A folding quadcopter's two rear arms turn on upright pins outside its hull, and this part holds the lower ends of both; we need 20,000 a year. Measure from the face of the hull's screw bosses, midway between the pins, which stand at x ±30. The hull has 1.3 mm pilot holes at x ±17.6, 8.5 ahead and 6 behind, for 1.7 mm screws with heads 3.2 wide and 1.4 high. It has a 2.05 mm hole and a matching slot at x ±17.6 on the pin line, in a floor that begins 1.3 above the face and carries the battery 2.5 above it. Inside the hull there is room to x ±20.2, and its side walls are open for 5.65 mm on each side of the pin line. A belly plate closes the hull from below: its edge passes 3.35 below the face where the walls are open, and beside that its sloping inside leaves room to x ±19.63 at 3.2 below.

Each 3 mm pin ends 3.8 below the face. Round it sit a 7 mm cam, whose 1.8 mm wide ears span 8.8 and point 29° forward of straight out, and a 6 mm clip that ends 2.7 below. Open arms point 30° backward, with their rear flank 5.4 from the pin's centre line, and must be stopped there against 63 N mm. A lug of the hull above each arm stops it too. The legs of the folded front arms pass 10.7 behind the pin line. Thrust pushes each pin end sideways with about 7 N. The ground is 6.5 below the face.

One bar carries both pins, so their spacing comes from a single piece. It is moulded in 30% glass-filled nylon, because it must stay stiff while only 3.2 mm thick. The gate is at one end so that the fibres run along the bar.

The bar is 71 mm long and 11 mm wide where it passes the hull walls. It widens inside the hull to reach the four screws. Two pegs locate it, so the screws only clamp. The lower outer edges of the widened part reach x ±19.40, which leaves 0.23 mm to the belly plate's sloping inside; 0.25 mm further out they would run 0.02 mm into it. The screw heads reach only x ±19.2, so they still bear in full.

At each pin the plate deepens to 4.7 mm. A 7.2 mm pocket, 2.8 deep, takes the cam and clip, and slots hold the cam's ears against turning. Below the pocket 1.9 mm remains, with a 3.05 mm hole that guides the pin's end. The ground is still 1.8 mm away.

A nose 3.6 mm high beside each pocket stops the open arm. In the middle 27 mm, two grooves from below leave a 1.4 mm skin with ribs, which avoids a thick section that would sink. From their ends to the pockets the bar stays solid, 3.2 mm thick, and can still sink or hold voids: cut the first mouldings open there. The screw heads lie in wells with 1.6 mm under them.

The part in CadQuery (millimetres):

```python
"""Rear pivot plate. z points up, and the drone's nose to -y; the brief's datum lies at y = 25, z = 6.5."""

import math
import cadquery as cq

WALL = 1.2
DRAFT = 1.0
SCREW_HEAD_D = 3.2
CLEAR_D = 2.0
SEAM_Z = 31.5
WAIST_X = 23
HULL_DRAFT = 3.4
HULL_BOTTOM_Z = 4.6
PEG_D = 2
PEG_H = 2.2
PIVOT_PLATE_Z, PIVOT_LUG_Z = 3.3, 1.8
PIVOT_SCREWS, PIVOT_PEG_X = [(17.6, 16.5), (17.6, 31)], 17.6
HINGE_X, FOLD = 30, 118
REAR = dict(y=25, z=5.8, length=75, folded=-88, way=1)
ROOT_R = 5.5
ROOT_Z = 1.0
ARM_TIP_R = 4.6
REAR_STOP_S, REAR_STOP_H = (2, 7.3), 3.6  # the open rear arm bears on the lug above it and on the pivot plate below it
PIN_D = 3
PIN_PLAY = 0.05
PAD_Z = 0.7
PIN_BORE = PIN_D + PIN_PLAY
PIN_CLIP_T = 0.6
CAM_D = 7
CAM_Z = -1.4
CAM_T = 1.2
CAM_EAR_R = 4.4
CAM_EAR_W = 1.8
PIN_CLIP_Z = CAM_Z - PIN_CLIP_T


def slope(angle):
    return math.tan(math.radians(angle))


def whole(half):
    """The corners of a half outline and their mirror images."""
    return [*half, *((-c[0], *c[1:]) for c in half[::-1] if c[0])]


def oblong(x0, x1, y0, y1, r=0.0):
    return [(x0, y0, r), (x1, y0, r), (x1, y1, r), (x0, y1, r)]


def rim(corners, z=0.0, inset=0.0):
    """The closed outline through corners (x, y, radius) at height z, moved inward by inset."""
    points = [cq.Vector(c[0], c[1], z) for c in corners]
    way = math.copysign(1, sum(a.x * b.y - b.x * a.y for a, b in zip(points, points[1:] + points[:1])))
    ends = []
    for k, (point, corner) in enumerate(zip(points, corners)):
        a = (point - points[k - 1]).normalized()
        b = (points[(k + 1) % len(points)] - point).normalized()
        point = point + cq.Vector(-a.y - b.y, a.x + b.x, 0) * (way * inset / (1 + a.dot(b)))
        half_turn = math.acos(max(-1, min(1, a.dot(b)))) / 2
        r, middle = 0, None
        if len(corner) > 2 and corner[2]:
            r = max(corner[2] - inset * math.copysign(1, a.cross(b).z * way), 0.2)
            middle = point + (b - a).normalized() * (r / math.cos(half_turn) - r)
        run = r * math.tan(half_turn)
        ends.append((point - a * run, middle, point + b * run))
    edges = []
    for (start, middle, end), following in zip(ends, ends[1:] + ends[:1]):
        if middle is not None:
            edges.append(cq.Edge.makeThreePointArc(start, middle, end))
        if (following[0] - end).Length > 1e-5:
            edges.append(cq.Edge.makeLine(end, following[0]))
    return cq.Wire.assembleEdges(edges)


def ruled(*outlines):
    return cq.Workplane(obj=cq.Solid.makeLoft(list(outlines), True))


def drafted(corners, root, tip):
    """A wall, pad or pocket that has the outline at z = root and narrows toward z = tip."""
    return ruled(rim(corners, root), rim(corners, tip, abs(tip - root) * slope(DRAFT)))


def turned(*points):
    """The outline (r, z), revolved about z."""
    return cq.Workplane("XZ").polyline(points).close().revolve(360, (0, 0, 0), (0, 1, 0))


def polar(r, angle):
    return r * math.cos(math.radians(angle)), r * math.sin(math.radians(angle))


def flank(arm, opened, side, s, off=0.0):
    """A point on the side of the left arm at its underside, s from the hinge; side 1 lies counter-clockwise."""
    angle = arm["folded"] + arm["way"] * FOLD * opened
    (ax, ay), (bx, by) = polar(s, angle), polar(side * (ROOT_R - (ROOT_R - ARM_TIP_R) * s / arm["length"] + off), angle + 90)
    return HINGE_X + ax + bx, arm["y"] + ay + by


def mid_fold(arm):
    return arm["folded"] + arm["way"] * FOLD / 2


def cam_seat(arm):
    """The pocket for the fixed cam and the clip, the slots that key the cam's ears, and the hole for the pin; each has a lead-in."""
    top, floor, cam = (arm["z"] + z for z in (PAD_Z, PIN_CLIP_Z - 0.1, CAM_Z - 0.1))
    r, pin = CAM_D / 2 + 0.1, PIN_BORE / 2
    slots = ruled(*(
        rim(oblong(-CAM_EAR_R - 0.1, CAM_EAR_R + 0.1, -w, w), z)
        for z, w in ((top + 0.1, CAM_EAR_W / 2 + 0.6), (cam + CAM_T, CAM_EAR_W / 2 + 0.03), (cam, CAM_EAR_W / 2 + 0.02))
    ))
    pocket = turned(
        (0, top + 0.1), (r + 0.3, top + 0.1), (r + 0.05, top - 0.4), (r, floor),
        (pin + 0.25, floor), (pin, floor - 0.25), (pin, floor - 2.5), (0, floor - 2.5),
    )
    return [s.rotate((0, 0, 0), (0, 0, 1), mid_fold(arm)).translate((HINGE_X, arm["y"], 0)) for s in (slots, pocket)]


def peg(x, y, root):
    r = PEG_D / 2
    return turned(
        (0, root - 0.2), (r, root - 0.2), (r - 0.02, root + PEG_H - 0.4), (r - 0.3, root + PEG_H), (0, root + PEG_H)
    ).translate((x, y, 0))


def hull_x(z):
    return WAIST_X - (SEAM_Z - z) * slope(HULL_DRAFT)


def rear_stop(off):
    """The nose that the open rear arm bears on; the folded front leg passes behind it."""
    near, far = (flank(REAR, 1, 1, s, off) for s in REAR_STOP_S)
    return [near, far, (far[0] - 0.7, far[1] + 1.3), (near[0], far[1] + 1.3)]


def pivot_plate_plan():
    y, ear = REAR["y"], hull_x(HULL_BOTTOM_Z) - WALL - 0.75  # its lower edge clears the belly plate's sloping inside by 0.23
    y0, y1 = PIVOT_SCREWS[0][1] - 2.9, PIVOT_SCREWS[1][1] + 2.9
    return whole([(10, y - ROOT_R, 2), (14, y0, 1), (ear, y0, 1.5), (ear, y - ROOT_R, 0), (HINGE_X + ROOT_R, y - ROOT_R, ROOT_R),
                  (HINGE_X + ROOT_R, y + ROOT_R, ROOT_R), (ear, y + ROOT_R, 0), (ear, y1, 1.5), (14, y1, 1), (10, y + ROOT_R, 2)])


y, top = REAR["y"], REAR["z"] + PAD_Z
plate = drafted(pivot_plate_plan(), top, PIVOT_PLATE_Z)

lug = turned(
    (0, PIVOT_PLATE_Z + 0.2), (ROOT_R - 0.1, PIVOT_PLATE_Z + 0.2), (ROOT_R - 0.1, PIVOT_PLATE_Z),
    (ROOT_R - 1.6, PIVOT_LUG_Z), (0, PIVOT_LUG_Z),
).translate((HINGE_X, y, 0))
nose = rear_stop(0.02 - ROOT_Z * slope(DRAFT))
nose_root = drafted([(nose[0][0] - 3.5, y + ROOT_R - 0.5), (HINGE_X + 4.4, y + 2.5), *nose[1:]], top, top - 2.2)
for feature in (lug, nose_root, drafted(nose, top, top + REAR_STOP_H), peg(PIVOT_PEG_X, y, top)):
    plate = plate.union(feature).union(feature.mirror("YZ"))

for dy in (-2.3, 2.3):
    plate = plate.cut(drafted(oblong(-13.5, 13.5, y + dy - 1.6, y + dy + 1.6, 1), PIVOT_PLATE_Z - 0.1, top - 1.4))

pockets = cam_seat(REAR)
well_z, seat_z = PIVOT_PLATE_Z - 0.1, top - WALL - 0.4
well_r = (SCREW_HEAD_D + 0.3) / 2
screw = turned(
    (0, well_z), (well_r + (seat_z - well_z) * slope(0.6), well_z), (well_r, seat_z),
    (CLEAR_D / 2, seat_z), (CLEAR_D / 2, top + 1), (0, top + 1),
)
for x, yy in PIVOT_SCREWS:
    pockets.append(screw.translate((x, yy, 0)))
    pockets.append(drafted(oblong(x, x + 2.4, yy - 1.4, yy + 1.4), well_z, seat_z))  # the wells are open to the side
for pocket in pockets:
    plate = plate.cut(pocket).cut(pocket.mirror("YZ"))

result = plate
```
